Two of these make a propeller that turns clockwise, seen from above, at up to 11,200 rpm, and each should lift about 0.15 N. Each hangs on a 2.9 mm post that stands 5.3 mm from the rotor's axis, between two plates 1.1 and 5.0 mm below the hub's top; spin throws it out straight, and it must swing at least 90° to fold. The toy quadcopter's body comes within 45 mm of the axis and the motor's pod lies 8.3 mm below the hub's top, while fingers, walls and furniture will be hit often, so 800,000 a year go into new aircraft alone.

Frequent hits decide the material: polypropylene bends and springs back, and it moulds well in thin sections. The eye has a 3.05 mm bore on the 2.9 mm post and is 3.7 mm tall in a gap of 3.9, so the blade swings freely.

From the post it reaches 34.4 mm, which puts the tip 39.7 mm from the rotor's axis, clear of the body. The blade is widest about 10 mm out and narrows toward the tip. Its pitch falls from about 23° there to 17° at the tip, since the tip moves faster. The cambered section thins from 1.1 to 0.8 mm at its middle.

At full speed, about 0.25 g at a radius of 20.5 mm pulls with 0.00025 × 1,170² × 0.0205 = 7 N. That is 47 times the lift, so the blade stands out straight without a stop. The eye's two walls share it at about 1 MPa.

The model, in CadQuery:

```python
"""Clockwise blade."""

from math import radians, tan
import cadquery as cq

BOSS_DRAFT = 1
PLAY = 0.15  # of the eye on its post, on the diameter
SLIP = 0.1  # each side of a piece that is laid in
HUB_T = 1.1
HUB_GAP = 3.9
POST_D = 2.9
EYE_D = 5
EYE_WAIST_Z = -2.7
BLADE_PLAN = [(0, -2.1, 0), (34.4, -2.3, 2), (33.8, 5.9, 1.5), (10.1, 8.4, 0.8), (2.6, 2.2, 0), (0, 2.1, 0)]  # from the pivot: along, across, corner radius
BLADE_CHORD = (-2.6, 3, 8.8)  # across, at the nose, middle and tail of each section
BLADE_SECTIONS = [(-0.5, (-1.7, -2.8, -6.9), (0.6, 1.1, 0.5)), (35.5, (-3, -4.3, -7.2), (0.5, 0.8, 0.4))]  # along, camber line, thickness


def slope(angle):
    return tan(radians(angle))


def outline(points):
    """A sketch through corners (x, y, radius)."""
    corners = [(x, y) for x, y, _ in points]
    sketch = cq.Sketch().polygon(corners + corners[:1])
    for x, y, radius in points:
        if radius > 0:
            sketch = sketch.reset().vertices(cq.selectors.NearestToPointSelector((x, y, 0))).fillet(radius)
    return sketch.reset()


def boss(d, z0, z1, draft):
    """A round boss or hole of diameter d at z0, which narrows by the draft toward z1."""
    h = abs(z1 - z0)
    direction = cq.Vector(0, 0, 1 if z1 > z0 else -1)
    return cq.Workplane(obj=cq.Solid.makeCone(d / 2, d / 2 - h * slope(draft), h, cq.Vector(0, 0, z0), direction))


PLATE_Z = -HUB_T - HUB_GAP


def blade_line(section, rise):
    """The camber line of a section (rise 0), its back (0.5) or its face (-0.5)."""
    _, heights, thickness = section
    return [(y, z + rise * t) for y, z, t in zip(BLADE_CHORD, heights, thickness)]


def blade_section(section):
    back, face = blade_line(section, 0.5), blade_line(section, -0.5)
    return (
        cq.Workplane("YZ", origin=(section[0], 0, 0))
        .moveTo(*back[0])
        .threePointArc(back[1], back[2])
        .lineTo(*face[2])
        .threePointArc(face[1], face[0])
        .close()
        .val()
    )


def make_clockwise_blade():
    """A cambered, twisted blade on an eye; it leads with -y."""
    plan = cq.Workplane("XY", origin=(0, 0, -8)).placeSketch(outline(BLADE_PLAN)).extrude(8, taper=BOSS_DRAFT)
    blade = cq.Workplane(obj=cq.Solid.makeLoft([blade_section(section) for section in BLADE_SECTIONS], True))
    blade = blade.intersect(plan)
    for end in (-HUB_T - SLIP, PLATE_Z + SLIP):
        blade = blade.union(boss(EYE_D, EYE_WAIST_Z, end, BOSS_DRAFT))
    return blade.cut(boss(POST_D + PLAY, -HUB_T, PLATE_Z - 1, BOSS_DRAFT))


result = make_clockwise_blade()
```
